A louver in the mouth of a cryopump rests on four small supports on the inner wall of a copper shield. Design one; we need 1,200 a year.

Take the shield's axis and the support's top face as datums. The wall is a cylinder, 186 mm inside. The louver's foot, 1.5 mm thick, lies on top with 0.2 mm of indium foil between. The foil, an 8 mm disc centred 87 mm from the axis, needs support all over. An M3 × 10 screw goes down through a 0.6 mm washer, foot and foil into the support.

The louver is 121 mm across and takes up 429 W/m² of radiation. A quarter of that heat passes through each support into the wall, and should cost well under 1 K. It works at about 80 K in high vacuum, must trap no gas, and later meets melt water.

Each support is a heat bridge as well as a bracket. The louver collects π/4 × 0.121² × 429 = 4.9 W, so 1.2 W passes through each. I use OFHC copper, laser cut from 8 mm plate, tapped, silver-brazed to the wall and nickel plated with the shield.

The block is 12 mm wide, so it meets the wall over 12 × 8 = 96 mm². Over the 6 mm from screw to wall the loss is 1.2 × 0.006 / (500 × 0.000096) = 0.15 K.

Its back has a radius of 92.95 mm, which leaves 0.05 mm for the braze. The front edge lies 5.5 mm from the screw's centre, so the 8 mm foil is supported all round.

Brazing softens copper, so the thread is long. The screw reaches 10 - 0.6 - 1.5 - 0.2 = 7.7 mm into the 8 mm block. The thread goes right through, so it traps no gas.

The model, in build123d:

```python
"""Shield lug.

The origin is on the screw's axis, at the underside: the top face is at z = 8, and the shield's axis at x = -87.
"""

from build123d import *

BRAZE = 0.1
SHIELD_R = 93
LUG_R = 87
LUG_W = 12
LUG_H = 8


def rod(d, start, end, at=((0, 0),), mode=Mode.ADD):
    with Locations(*[(x, y, (start + end) / 2) for x, y in at]):
        Cylinder(d / 2, abs(end - start), mode=mode)


def bore(d, start, end, at=((0, 0),)):
    rod(d, start, end, at, Mode.SUBTRACT)


with BuildPart() as lug:
    with BuildSketch():
        with Locations((1, 0)):
            Rectangle(2 * (SHIELD_R - LUG_R) + 1, LUG_W)
        with Locations((-LUG_R, 0)):
            Circle(SHIELD_R - BRAZE / 2, mode=Mode.INTERSECT)
    extrude(amount=LUG_H)
    bore(3, 0, LUG_H)

result = lug.part
```
